Seven leads have to cross the open slot between the lower and upper halves of a rover. A laser scanner looks out through that slot, so whatever carries the leads may hide no more than 10° of its view.

Datum: the scanner's axis. The upper half's floor is 2.4 mm thick, the lower half's roof 3 mm, and there are 25 mm between them. Both have a round-ended hole, 24.4 x 8.4, centred 59 mm from the axis with its long side pointing at it. The piece goes in from above, after the halves are joined.

Leads: four of 2.6 mm diameter, two of 2.4 and one of 1.6. They must not chafe or hang into the beam. Nothing loads the piece except their weight. 30 a year.

Side by side the leads need 4 × 2.6 + 2 × 2.4 + 1.6 = 16.8 mm, so a flat tube with its edge toward the scanner carries them in one row. It measures 24 x 8 outside, 0.2 mm a side less than the holes. Its near end is rounded and reaches full width 51 mm from the axis, where 8 mm hides 9°.

It is a PETG print, standing on its flange. Walls of 1.4 mm leave 21.2 x 5.2 inside, enough to draw the leads through one after another.

The flange overhangs the tube by 3 mm all round. It stops the duct on the upper floor and gives the glue its area. From there the tube runs 2.4 + 25 + 3 = 30.4 mm down and ends flush with the roof's underside. The lower end has a 0.5 mm chamfer outside to find the second hole, and the upper mouth has one to spare the insulation. The lower mouth is square inside, so chafing there has to be checked.

The model, in build123d:

```python
"""Cable duct. Leads the wires across the scanner's slot; the flange lies on z = 0, and the scanner's axis stands upright at x = -59, y = 0."""

from build123d import *

CUT = Mode.SUBTRACT
WALL = 2.4
LEAD_IN = 0.5  # chamfer outside the lower end and inside the upper mouth
ROOF_T = 3
DUCT_W = 24
DUCT_T = 8
DUCT_WALL = 1.4
DUCT_FLANGE = 3
PILLAR_L = 25
BODY_H = 44

with BuildPart() as duct:
    with BuildSketch():
        SlotOverall(DUCT_W + 2 * DUCT_FLANGE, DUCT_T + 2 * DUCT_FLANGE)
    extrude(amount=DUCT_WALL)
    with BuildSketch():
        SlotOverall(DUCT_W, DUCT_T)
    extrude(amount=-(WALL + PILLAR_L + ROOF_T))
    chamfer(duct.edges().group_by(Axis.Z)[0], LEAD_IN)
    with BuildSketch():
        SlotOverall(DUCT_W - 2 * DUCT_WALL, DUCT_T - 2 * DUCT_WALL)
    extrude(amount=BODY_H, both=True, mode=CUT)
    chamfer(duct.faces().sort_by(Axis.Z)[-1].inner_wires()[0].edges(), LEAD_IN)

result = duct.part
```
